Where the roof of an outdoor generator canopy is bolted to its side walls, rain and snow must be kept out of the joint along the front half of each side. The wall's top flange and the roof's flange both reach 60 mm inward from the outer wall face and lie 6 mm apart once bolted; M8 bolts cross that gap 42 mm inside the face, at 160, 600, 850, 1,180, 1,400 and 1,860 mm from the canopy's end. A 2 mm upright sheet closes the end, the joint stops at a post at 2,020 mm, and the wall below is made of panels that meet at 770, 1,260 and 2,000 mm. The seal sees sun, frost, 45 °C outside and warm engine air inside, and 400 are needed a year, half of them for each side.

The gap is long, flat and crossed by bolts, so a plain strip cut from closed-cell EPDM sponge sheet fills it without a mould. EPDM stands sun, frost and warm air.

- **Thickness:** 8 mm in a 6 mm gap gives 2 mm of squeeze, a quarter of the thickness, to take up waviness in the folded flanges. A solid strip this wide can hardly bulge sideways: even at 30 Shore A it would take about 4 MPa, or 75 kN a bolt, and an M8 of class 8.8 gives about 16 kN. Sponge gives way in its cells, and a soft grade takes about 0.035 MPa, or 0.7 kN a bolt; that the bolts close it evenly is to be tested. Sponge does not stop the bolts, so they are tightened only until the flanges are 6 mm apart, and held with thread locker.
- **Length:** one piece of 2,018 mm bridges all three panel joints and has no joint of its own. It starts 2 mm from the canopy's end, where it butts against the upright sheet. A strip that stops 2 mm clear of the sheet leaves a slit 2 mm wide and 6 mm high, open to the rain.
- **Width:** 57 mm covers nearly the whole flange. Outside each 9 mm bolt hole lie 34.5 mm of rubber, so water has to cross that before it finds a hole.

Both faces are alike, so the same strip, turned over, serves the other side.

The model, in build123d:

```python
"""Front eave seal."""

from build123d import *

SHEET = 2
CLEAR = {3: 3.4, 4: 4.5, 5: 5.5, 6: 6.6, 8: 9, 10: 11, 12: 13.5, 16: 17.5, 20: 22}
UP = (0, 0, 1)
AFT = (1, 0, 0)
FAR = (0, 1, 0)
WALL = 60
BOLT_LINE = 42
FRONT_DOOR_X = 1260
DOOR_W = 740
JAMB, POST_W = 20, 180
POST_X = FRONT_DOOR_X + DOOR_W + JAMB + POST_W / 2
WALL_BOLT_X = (160, 600, 850, 1180, 1400, 1860, 2360, 2820, 3030, 3350, 3650, 3900)  # all bolts along the side; the strip has holes for those within its length
EAVE_SEAL_T = 8  # before the roof bolts squeeze it
CUT = Mode.SUBTRACT


def rounds(centres, diameter, bore=0):
    with BuildSketch() as sketch:
        with Locations(*centres):
            Circle(diameter / 2)
            if bore:
                Circle(bore / 2, mode=CUT)
    return sketch.sketch


def oblong(u0, u1, v0, v1, radius=0, rim=0):
    """A rectangle with round corners; with a rim, a frame of that width."""
    with BuildSketch() as sketch:
        with Locations(((u0 + u1) / 2, (v0 + v1) / 2)):
            for inset, mode in ((0, Mode.ADD), (rim, CUT))[:2 if rim else 1]:
                size = abs(u1 - u0) - 2 * inset, abs(v1 - v0) - 2 * inset
                if radius > inset:
                    RectangleRounded(*size, radius - inset, mode=mode)
                else:
                    Rectangle(*size, mode=mode)
    return sketch.sketch


def prism(axis, sketch, start, end, mode=Mode.ADD):
    plane, way = {"X": (Plane.YZ.offset(start), AFT), "Y": (Plane.XZ.offset(-start), FAR), "Z": (Plane.XY.offset(start), UP)}[axis]
    return extrude(plane * sketch, amount=end - start, dir=way, mode=mode)


def block(x0, x1, y0, y1, z0, z1, mode=Mode.ADD):
    return prism("Z", oblong(x0, x1, y0, y1), z0, z1, mode)


def holes(axis, centres, diameter, start, end):
    prism(axis, rounds(centres, diameter), start, end, CUT)


def eave_seal(x0, x1):
    half = EAVE_SEAL_T / 2
    block(x0, x1, 3, WALL, -half, half)
    holes("Z", [(x, BOLT_LINE) for x in WALL_BOLT_X if x0 < x < x1], CLEAR[8], -half, half)


with BuildPart() as part:
    eave_seal(SHEET, POST_X - POST_W / 2)  # from the upright end sheet to the post

result = part.part
```
